Spring latch for a hot-swap power module. Origin: module's front panel x = 0 (rear negative), its lower side y = 0, its base z = 0.

- Mount: pad 8 x 12 mm on the inside of the upper wall, face at y 70.8, centred at x -40, z 18.5, with two 2.6 mm holes 6.4 apart in z
- Upper wall: y 72.5 to 73.5, slotted 2 mm wide at z 12.4 and 24.6, x -16 to -8
- Cage sheet above: y 74.1 to 74.9, with windows over the slots, x -15.5 to -8
- Front panel: opening z 9.9 to 27.1, its sill at y 66 stops the latch
- Mains inlet: 4 mm proud of the panel, up to y 64.6
- A plastic finger tab covers x 10 to 30 at y 64.9
- The module latches by itself when pushed in, and holds 100 N outward
- Release: 25 N at most on the tab
- Needed: 40,000 a year

One strip does everything: spring, teeth and tongue for the tab. It is stainless 420, 0.8 x 16 mm, stamped and bent soft, then hardened to about 46 HRC.

Two teeth fold up through the wall to y 76.1, which puts them about 2 mm deep in the cage's windows. Their fronts are square; their rears slope at 30 degrees, so pushing the module in bends the leaf down. Each tooth carries 50 N on 0.8 x 0.8 mm, or 78 MPa.

Thickness sets the thumb force. With 27.4 mm from pad to tooth and 56 mm to the tab's middle, a drop of 2.0 mm takes about 16 N. A 1.0 mm leaf would take 30 N.

Reliefs beside the teeth leave a neck 7.4 mm wide. It sees about 900 MPa with the leaf on its stop, hence the hardening. Ahead of the inlet the leaf cranks down 5.5 mm to the tab. Two 4 mm holes there let the plastic lock through.

The model, in OpenSCAD:

```openscad
// Latch leaf.

$fn = 96;

eps = 0.01;

RELIEF = 1.2;
MOD_H = 40;
LEAF_T = 0.8;
LEAF_W = 16;
LEAF_Y = 70;
LEAF_Z = 18.5;
LEAF_R = 2.2;
ROOT_X = -40;
ROOT_RIVET_D = 2.5;
ROOT_RIVET_PITCH = 6.4;
TOOTH_X = [-15, -8.6];
TOOTH_PITCH = 12.2;
TOOTH_TOP = 76.1;
TOOTH_LAND = 1.2;
TOOTH_RAMP = 3;
CRANK_X = 7.5;
TAB_Y = 64.9;
TAB_X = [10, 30];
TAB_RAMP = [4, 1.4];  // a thick plug lifts the tab by the ramp under its nose

ROOT_RIVETS = [for (s = [-1, 1]) [ROOT_X, LEAF_Z + s * ROOT_RIVET_PITCH / 2]];
TOOTH_Z = [for (s = [-1, 1]) LEAF_Z + s * TOOTH_PITCH / 2];

middle = LEAF_Y + LEAF_T / 2;
edge = TOOTH_PITCH / 2 - LEAF_R - 0.2;
half = LEAF_T / 2;
root_end = ROOT_X - 4.5;
tab_end = TAB_X[1] - TAB_RAMP[0];

// Points of a quarter arc from angle a to angle b.
function arc(c, r, a, b, n = $fn / 4) =
    [for (i = [0:n]) let (t = a + (b - a) * i / n) c + r * [cos(t), sin(t)]];

// A box between its limits.
module block(xs, ys, zs) {
    translate([min(xs), min(ys), min(zs)])
        cube([abs(xs[1] - xs[0]), abs(ys[1] - ys[0]), abs(zs[1] - zs[0])]);
}

module leaf_profile() {
    upper = [CRANK_X - LEAF_R, middle - LEAF_R];
    lower = [CRANK_X + LEAF_R, TAB_Y + LEAF_R];
    polygon(concat(
        [[root_end, middle + half]],
        arc(upper, LEAF_R + half, 90, 0),
        arc(lower, LEAF_R - half, 180, 270),
        [[tab_end, TAB_Y + half], [tab_end, TAB_Y - half]],
        arc(lower, LEAF_R + half, 270, 180),
        arc(upper, LEAF_R - half, 0, 90),
        [[root_end, middle - half]]
    ));
}

module leaf() {
    difference() {
        translate([0, 0, LEAF_Z])
            linear_extrude(LEAF_W, center = true)
                leaf_profile();
        for (s = [-1, 1])
            block(
                [TOOTH_X[0] - RELIEF, TOOTH_X[1] + RELIEF],
                [LEAF_Y - eps, TOOTH_TOP],
                [LEAF_Z + s * edge, LEAF_Z + s * LEAF_W]
            );
    }
}

// A rectangle in z and y with its two lower corners rounded.
module trough(zs, ys, r) {
    hull() {
        for (z = [zs[0] + r, zs[1] - r])
            translate([z, ys[0] + r])
                circle(r);
        translate([zs[0], ys[0] + r])
            square([zs[1] - zs[0], ys[1] - ys[0] - r]);
    }
}

module teeth() {
    translate([TOOTH_X[1], 0, 0])
        rotate([0, -90, 0])
            linear_extrude(TOOTH_X[1] - TOOTH_X[0])
                difference() {
                    trough(
                        [TOOTH_Z[0] - half, TOOTH_Z[1] + half],
                        [middle - half, TOOTH_TOP],
                        LEAF_R + half
                    );
                    // gap
                    trough(
                        [TOOTH_Z[0] + half, TOOTH_Z[1] - half],
                        [middle + half, TOOTH_TOP + eps],
                        LEAF_R - half
                    );
                }
}

// lead-in of 30 degrees
module lead_in() {
    slope = TOOTH_RAMP / (TOOTH_X[1] - TOOTH_LAND - TOOTH_X[0]);
    linear_extrude(MOD_H)
        polygon([
            [TOOTH_X[0] - eps, TOOTH_TOP - TOOTH_RAMP - eps * slope],
            [TOOTH_X[1] - TOOTH_LAND + eps / slope, TOOTH_TOP + eps],
            [TOOTH_X[0] - eps, TOOTH_TOP + eps]
        ]);
}

// A cutter along y through a sheet centred on y.
module sheet_hole(x, y, z, r) {
    translate([x, y, z])
        rotate([90, 0, 0])
            cylinder(h = LEAF_T + 2 * eps, r = r, center = true);
}

module rivet_holes() {
    for (p = ROOT_RIVETS)
        sheet_hole(p[0], middle, p[1], ROOT_RIVET_D / 2 + 0.05);
}

// keys for the tab
module key_holes() {
    for (x = [15, 22])
        sheet_hole(x, TAB_Y, LEAF_Z, 2);
}

difference() {
    union() {
        leaf();
        teeth();
    }
    lead_in();
    rivet_holes();
    key_holes();
}
```
